This is the body of a benchtop parts washer. It holds 13 litres of water-based cleaner below a shelf with 10 kg of parts. We need 20,000 a year.

Datum: bench level, centre of the tank; x right, y rear, z up, in mm.

- Hinge leaf, 320 long: lies flat at z 220, from y 146 to 162.
- Lid: its skirt is 434 wide inside and must pass over the mouth.
- Two shelf ledges, 308 long: on flat front and rear walls, top at z 125.
- Pump holder, 40 wide: on the flat rear wall at x 130, z 67 to 97.
- Left wall, outside at x -198.6: two 4 mm rivets at y 27, z 163 and 197.
- Right wall, outside at x 198.6: M3 screws at (y, z) = (9, 166), (97, 150) and (97, 204); an M16 cable gland at (67, 167).

It must not leak, and wet hands touch its edges.

The tank must be leak-tight at 20,000 a year, so I draw it in one piece from 1 mm DC01 and powder coat it. There is no seam to weld.

The floor is about 392 x 282 mm inside, or 109,000 mm² with its round corners. Thirteen litres stand about 119 mm deep, and the sunken pump, of about 0.2 litres, lifts them by 2 mm to z 122, below the ledges at 125. The lowest hole starts at z 148, above the fluid.

The corners are R45 and the floor edge R20, so that the sheet flows in two draws. R45 also leaves exactly the 308 mm of flat wall that the ledges need. The walls taper by 0.5 degrees to release the punch.

The rim turns out 16 mm and down 9. It is 430 mm wide, so the lid's skirt clears it by 2 mm a side. It stiffens the mouth, turns the cut edge away from hands that reach in and leaves about 10 mm of flat for the hinge's spot welds. Fingers that lift the tank by its rim still press on the cut edge from below, and left sharp it could cut wet skin. Both its corners are therefore rounded by 0.3 mm, which leaves 0.4 mm of flat between them. A brush does this after trimming, while the rim still lies flat, and the powder then covers the edge better too.

All holes are pierced after drawing, which would distort them. The rivet and gland holes are 0.2 mm larger, for the powder.

CAD program (build123d, mm):

```python
"""Tank."""

from math import radians, tan
from build123d import *

T = 1  # sheet
TANK_L, TANK_W, TANK_H, TANK_R = 398, 288, 220, 45  # outside the walls, at the top
TAPER, FLOOR_R, MOUTH_R = 0.5, 20, 4
RIM, RIM_R, LIP = 16, 3, 9
EDGE_R = 0.3  # on both corners of the rim's cut edge
COAT = 0.1
STAY_Y = 27
STAY_Z = 180
HAT_HOLES = (-17, 17)
BRACKET_HOLE = 4.1
BLIND_HOLE = BRACKET_HOLE + 2 * COAT
BOX_Y, BOX_Z = 57, 177
BOX_SCREWS, BOX_SCREW_HOLE = ((-48, -11), (40, -27), (40, 27)), 3.4
GLAND_THREAD = 16  # M16
GLAND_HOLE = GLAND_THREAD + 0.2 + 2 * COAT
ELBOW_AT = (10, -10)
DOWN = (Align.CENTER, Align.CENTER, Align.MAX)


def lean(height, angle=TAPER):
    return height * tan(radians(angle))


def end_wall(side, y, z):
    """The outside of the tank's left (-1) or right (1) wall, z pointing out of it."""
    return Plane((side * (TANK_L / 2 - lean(TANK_H - z)), y, z), x_dir=(0, side, 0), z_dir=(side, 0, -lean(1)))


def top_edges(part):
    return part.edges().group_by(Axis.Z)[-1]


def edges_at(part, z):
    return part.edges().filter_by(lambda e: abs(e.bounding_box().min.Z - z) + abs(e.bounding_box().max.Z - z) < 0.01)


def tank_form(depth):
    with BuildPart() as form:
        with BuildSketch(Plane.XY.offset(TANK_H - depth)):
            RectangleRounded(TANK_L + 2 * (RIM - depth), TANK_W + 2 * (RIM - depth), TANK_R + RIM - depth)
        extrude(amount=depth - LIP)
        fillet(top_edges(form), RIM_R - depth)
        with Locations((0, 0, TANK_H - LIP)):  # the lip ends on this block
            Box(TANK_L + 4 * RIM, TANK_W + 4 * RIM, TANK_H, align=DOWN)
        inset = T - depth + lean(depth)
        with BuildSketch(Plane.XY.offset(T - depth)):
            inset += lean(TANK_H - T)
            RectangleRounded(TANK_L - 2 * inset, TANK_W - 2 * inset, TANK_R - inset)
        extrude(amount=TANK_H, taper=-TAPER, mode=Mode.SUBTRACT)
        fillet(edges_at(form, T - depth), FLOOR_R - T + depth)
        fillet(form.faces().sort_by(Axis.Z)[-1].inner_wires()[0].edges(), MOUTH_R - depth)
    return form.part


BOX_SEAT = end_wall(1, BOX_Y, BOX_Z).location
HAT = end_wall(-1, STAY_Y, STAY_Z).location
TANK_HOLES = [*[(HAT * Pos(0, y), BLIND_HOLE) for y in HAT_HOLES], *[(BOX_SEAT * Pos(at), BOX_SCREW_HOLE) for at in BOX_SCREWS],
              (BOX_SEAT * Pos(ELBOW_AT), GLAND_HOLE)]

with BuildPart() as tank:
    add(tank_form(0))
    add(tank_form(T), mode=Mode.SUBTRACT)
    fillet(edges_at(tank, TANK_H - LIP), EDGE_R)  # fingers that lift the tank press here
    for place, d in TANK_HOLES:
        with Locations(place):
            Cylinder(d / 2, 4 * T, mode=Mode.SUBTRACT)

result = tank.part
```
